This panel covers the back of the hand and wrist in an air-driven exercise glove. In mm, x runs toward the elbow, z toward the thumb, and y outward from the plane of the side seams.

- The hand form stands about 23 above that plane at x = 27 and 32 at x = 117.
- Palm-side panels are sewn on at y = 0: on the thumb side from z = 177 (x = 37) to 149 (x = 117), on the other from 42 (x = 14) to 58 (x = 104), where the panel on that side ends.
- The front edge runs through x = 27, z = 150, leaning 7° toward the elbow as z rises. A knuckle panel joins it below z = 141.
- A thumb sleeve joins the top front corner, through x/z 30/175, 36/173 and 42/190.
- One stud with a 3.8 collar passes through at x/y/z 57/4/168.
- Finger strips and straps are sewn on; each digit can load its seam with 20 N.
- Worn for hours against sweating skin. 20,000 a year.

The panel has to follow a back that rises from the seams and narrows toward the wrist. Flat cloth would need darts, and darts make ridges under the seams that carry the digits. I mould a foam laminate hot over the hand form instead and trim it afterwards, so that one smooth piece takes the shape.

It is 2 mm thick, which pads the skin and gives the stitches something to hold at 20 N. The model has those 2 mm across the hand, but only 1.6 square to the cloth where the thumb side slopes most, near x = 72; the sheet I mould is 2 mm there too. The front edge follows the 7° line and steps back at the top corner to let the thumb sleeve in. The cuff is mine to choose. It curves from x = 117 on the thumb side through 118 to 104 at the other seam, where the palm-side panel ends. The curve's last point lies past the seam, at x = 100.8, z = 50; with that point at x = 104, the corner would stand 3 mm past the panel. A single 4 mm hole is punched for the stud, 0.2 mm larger than its collar, so the collar can bear on what lies beneath and not on the cloth.

The model, in FreeCAD:

```python
"""Wrap back."""

import math
import FreeCAD as App
import Part
from FreeCAD import Vector

NECK_RUN = 4.5  # straight neck to each side of a clip's middle
ROOT_BEND, ROOT_LENGTH = 10, 31
CLIP_H = 15
STUD_PITCH = 8
PUNCH_D = 4
CLOTH = 2
THUMB_AT, THUMB_RISE = (90, 0, 164), 38
WRAP_ROWS = [
    (-9, 183, 44, ((9, 181), (15, 165), (20, 144), (22, 129), (20, 116), (15, 102), (10, 75), (7, 58), (4, 47))),
    (9, 182, 42, ((9, 180), (15, 164), (22, 145), (25, 130), (24, 117), (20, 104), (16, 75), (11, 56), (5, 45))),
    (27, 180, 41, ((9, 178), (15, 163), (23, 146), (25, 132), (24, 118), (21, 105), (17, 75), (14, 55), (8, 44))),
    (45, 174, 41, ((9, 172), (16, 159), (23, 145), (25, 132), (25, 118), (24, 105), (19, 77), (15, 55), (10, 44))),
    (63, 164, 46, ((9, 162), (17, 152), (24, 140), (27, 129), (27, 117), (26, 104), (21, 78), (15, 59), (8, 49))),
    (81, 151, 53, ((9, 149), (18, 143), (25, 134), (29, 124), (30, 114), (29, 103), (23, 78), (16, 64), (8, 55))),
    (99, 148, 57, ((9, 147), (19, 141), (26, 132), (31, 122), (33, 112), (33, 101), (26, 78), (17, 65), (8, 58))),
    (117, 149, 59, ((9, 148), (20, 142), (27, 133), (32, 123), (34, 112), (34, 101), (28, 79), (18, 66), (9, 60))),
    (135, 150, 60, ((9, 149), (20, 143), (28, 134), (33, 124), (35, 113), (35, 102), (29, 79), (19, 67), (9, 61))),
]
WEB_X, WEB_LEVEL, WEB_LEAN = 27, 150, 7  # the front edge: its x at this height, and how it leans
PAST_TOP, PAST_BOTTOM = 190, 30
CUFF_EDGE = ((117, 155), (118, 122), (100.8, 50))  # runs on past the seam, which it crosses at x = 104
CUFF_END_X = 104
THUMB_TONGUE = (175, (36, 173), (42, PAST_TOP))  # from this height up the thumb's back reaches into the wrap, so that the second clip's studs have whole holes in it


def next_clip():
    """From the thumb's first clip to its second, over the bend of the root section."""
    radius = (ROOT_LENGTH - 2 * NECK_RUN) / math.radians(ROOT_BEND)
    bend = App.Placement(Vector(NECK_RUN, 0, -radius), App.Rotation(Vector(0, 1, 0), ROOT_BEND))
    return bend * App.Placement(Vector(NECK_RUN, 0, radius), App.Rotation())


def spline(points, start, end, knots):
    """A cubic spline through points, one at each knot, with exactly these derivatives at its ends."""
    last = len(points) - 1
    spans = [0, *(b - a for a, b in zip(knots, knots[1:])), 0]
    poles, ratios = [points[0] + start * (spans[1] / 3)], [0]
    for i in range(1, last):
        both = spans[i] + spans[i + 1]
        before = spans[i + 1] ** 2 / (spans[i - 1] + both)
        after = spans[i] ** 2 / (both + spans[i + 2])
        pivot = both - before - after - before * ratios[-1]
        poles.append((points[i] * both - poles[-1] * before) * (1 / pivot))
        ratios.append(after / pivot)
    poles.append(points[-1] - end * (spans[-2] / 3))
    for i in reversed(range(1, last)):
        poles[i] = poles[i] - poles[i + 1] * ratios[i]
    curve = Part.BSplineCurve()
    curve.buildFromPolesMultsKnots([points[0], *poles, points[-1]], [4] + [1] * (last - 1) + [4], knots, False, 3)
    return curve


def half_section(points, grow, sole):
    """One half of the wrap at a row, grown outward by grow, and closed sole past the seam."""
    knots = [0.0]
    for a, b in zip(points, points[1:]):
        knots.append(knots[-1] + (b - a).Length)
    line = spline(points, Vector(0, 1, 0), Vector(0, -1, 0), knots)
    length = line.length()
    steps = 24
    moved = []
    for k in range(steps + 1):
        point, tangent = line.getD1(line.parameterAtDistance(length * k / steps, 0.0))
        moved.append(point + tangent.normalize().cross(Vector(-1, 0, 0)) * grow)
    reach = length / steps
    outline = spline(moved, Vector(0, reach, 0), Vector(0, -reach, 0), [float(k) for k in range(steps + 1)])
    corners = [moved[-1], moved[-1] - Vector(0, sole, 0), moved[0] - Vector(0, sole, 0), moved[0]]
    return Part.Wire([outline.toShape(), *Part.makePolygon(corners).Edges])


def wrap_body(grow, sole=1):
    """The back of the hand as the wrap shapes it."""
    rows = [[Vector(x, y, z) for y, z in ((0, top), *back, (0, bottom))] for x, top, bottom, back in WRAP_ROWS]
    return Part.makeLoft([half_section(row, grow, sole) for row in rows], True, False, False, 8)


def on_web(z):
    return WEB_X + (z - WEB_LEVEL) * math.tan(math.radians(WEB_LEAN)), z


def side_view():
    """The panel's outline seen from the palm, of corners (x, z) and the curve of the cuff."""
    cuff = Part.BSplineCurve()
    cuff.interpolate([Vector(x, 0, z) for x, z in CUFF_EDGE])
    corners = [CUFF_EDGE[-1], (CUFF_END_X, PAST_BOTTOM), on_web(PAST_BOTTOM), *CROWN_EDGE, CUFF_TOP, CUFF_EDGE[0]]
    lines = Part.makePolygon([Vector(x, 0, z) for x, z in corners])
    return Part.Face(Part.Wire([cuff.toShape(), *lines.Edges]))


CUFF_TOP = (CUFF_EDGE[0][0], PAST_TOP)
CROWN_EDGE = (on_web(THUMB_TONGUE[0]), *THUMB_TONGUE[1:])

# the thumb's second clip bridges the wrap's seam, with a stud in each panel
thumb = App.Placement(Vector(*THUMB_AT), App.Rotation(Vector(0, 0, 1), 180) * App.Rotation(Vector(0, 1, 0), -THUMB_RISE))
stud = App.Placement(Vector(0, -STUD_PITCH / 2, -CLIP_H), App.Rotation())
punch = Part.makeCylinder(PUNCH_D / 2, 3 * CLOTH, Vector(0, 0, -2 * CLOTH))
punch = punch.transformed((thumb * next_clip() * stud).toMatrix())

outside, room = wrap_body(0), wrap_body(-CLOTH, 2)
kept = side_view().extrude(Vector(0, 60, 0))

result = outside.common(kept).cut(room).cut(punch)
Part.show(result)
```
